This piece links a lifting jack to a row of magnets on an underwater crawler. The jack's 12 mm rod ends in it and is secured by an M6 cross screw; two 9 mm posts, 22 mm either side of the rod, slide through it and rest 12 mm shoulders on its top, and a coil spring of 30.5 mm outside diameter stands there round the rod. Up to 1,150 N hangs on the rod, 590 N of it through the spring. Under load the two jacks of a row spread by up to 1.6 mm in all, square to the line of the posts, and the posts must not jam; 120 a year.

Flat bar of 30 x 12 mm is wide enough to carry the spring almost to its rim, so the piece is only sawn to 60 mm, drilled and tapped. In 6061-T6 the weakest section, through rod hole and cross screw, bends to about 24 MPa.

The post holes are 10.2 mm for 9 mm posts and lie 0.4 mm to one side, toward the row's middle. As the jacks spread, each crosshead moves outward by half of the 1.6 mm; the offset holes give 1.0 mm that way. Centred holes would give 0.6 and jam.

The rod hole is 12.2 mm. The M6 screw crosses it at mid-height, with clearance on one side and thread on the other, so it works in double shear: 1,150 / (2 x 20) = 29 MPa.

The aluminium stays bare: the posts bond it to the row's zinc anodes, which protect it in sea water.

The model, in build123d:

```python
"""Crosshead."""

import math
from collections import namedtuple
from build123d import *

DOWN = (0, 0, -1)
COARSE = {3: 0.5, 4: 0.7, 5: 0.8, 6: 1.0, 8: 1.25, 10: 1.5}  # ISO 261
CLEAR = {3: 3.4, 4: 4.5, 5: 5.5, 6: 6.6, 8: 9, 10: 11}  # ISO 273
SINK = {4: 9, 5: 11.2, 6: 13.4, 8: 17.9}  # ISO 10642
Holes = namedtuple("Holes", "name at way d depth through pitch sink ream flat pointed", defaults=(False, None, None, False, False, False))


def level(points, z):
    return [(x, y, z) for x, y in points]


def both_ends(points):
    return [(side * x, y) for side in (1, -1) for x, y in points]


def tapped(name, at, way, size, depth, through=False, pitch=None):
    return Holes(name, at, way, size, depth, through, pitch or COARSE[size])


def clearance(name, at, way, size, depth, sunk=False):
    return Holes(name, at, way, CLEAR[size], depth, True, sink=SINK[size] if sunk else None)


def core_drill(holes):
    """Diameter and depth of the hole that is drilled for a thread."""
    d = holes.d - holes.pitch
    return (round(d, 1) if d < 13 else math.floor(2 * d) / 2), holes.depth + (0 if holes.through else 2 * holes.pitch)


def pilot_drill(holes):
    """Diameter and depth of the hole that is drilled for a reamer."""
    return round(holes.d - (0.2 if holes.d < 13 else 0.5), 1), holes.depth + 0.6


def section(outside, bore=None):
    """The half section of a round piece, to be revolved about z."""
    bore = bore or [(0, outside[0][1]), (0, outside[-1][1])]
    return Face(Wire.make_polygon([(r, 0, z) for r, z in [*outside, *reversed(bore)]]))


def drill(*patterns):
    """Cuts patterns of holes in the piece that is being built; threads are plain, at their major diameter."""
    for holes in patterns:
        wall = [(holes.d / 2, -1), (holes.d / 2, holes.depth)]
        if holes.sink:
            wall[:1] = [(holes.sink / 2, -1), (holes.sink / 2, 0), (holes.d / 2, (holes.sink - holes.d) / 2)]
        if holes.pitch and not holes.through or holes.ream and holes.pointed:
            d, depth = core_drill(holes) if holes.pitch else pilot_drill(holes)
            wall += [(d / 2, holes.depth), (d / 2, depth)]
        point = holes.pointed * wall[-1][0] / math.tan(math.radians(59))
        tool = Solid.revolve(section(wall, [(0, -1), (0, wall[-1][1] + point)]), 360, Axis.Z)
        with Locations(*[Plane(origin=at, z_dir=holes.way) for at in holes.at]):
            add(tool, mode=Mode.SUBTRACT)


MAGNET_GAP = 11
MAGNET_BLOCK = (52, 28, 25)
YOKE_T = 8
YOKE_Z = MAGNET_GAP + MAGNET_BLOCK[2]
YOKE_TOP = YOKE_Z + YOKE_T
ROW_GIVE = 8


def moved(points, *centres):
    return [(cx + x, cy + y) for cx, cy in centres for x, y in points]


POSTS = both_ends([(22, 0)])
CROSSHEAD, ROD_D, ROD_PLAY = (60, 30, 12), 12, 0.2
CROSSHEAD_Z = (YOKE_TOP + ROW_GIVE, YOKE_TOP + ROW_GIVE + CROSSHEAD[2])
PIN_Z = sum(CROSSHEAD_Z) / 2
POST_NECK = 9
POST_PLAY = 1.2
POST_SHIFT = 0.4  # the posts' holes lie toward the row's middle, so the posts slide freely when the pull spreads the jacks
CROSSHEAD_HOLES = [Holes("jack rod", [(0, 0, CROSSHEAD_Z[1])], DOWN, ROD_D + ROD_PLAY, CROSSHEAD[2], True),
                   Holes("posts", level(moved(POSTS, (0, -POST_SHIFT)), CROSSHEAD_Z[1]), DOWN, POST_NECK + POST_PLAY, CROSSHEAD[2], True),
                   clearance("rod screw", [(0, -CROSSHEAD[1] / 2, PIN_Z)], (0, 1, 0), 6, CROSSHEAD[1] / 2),
                   tapped("rod screw's thread", [(0, CROSSHEAD[1] / 2, PIN_Z)], (0, -1, 0), 6, CROSSHEAD[1] / 2, True)]

with BuildPart() as head:
    with Locations((0, 0, PIN_Z)):
        Box(*CROSSHEAD)
    drill(*CROSSHEAD_HOLES)

result = head.part
```
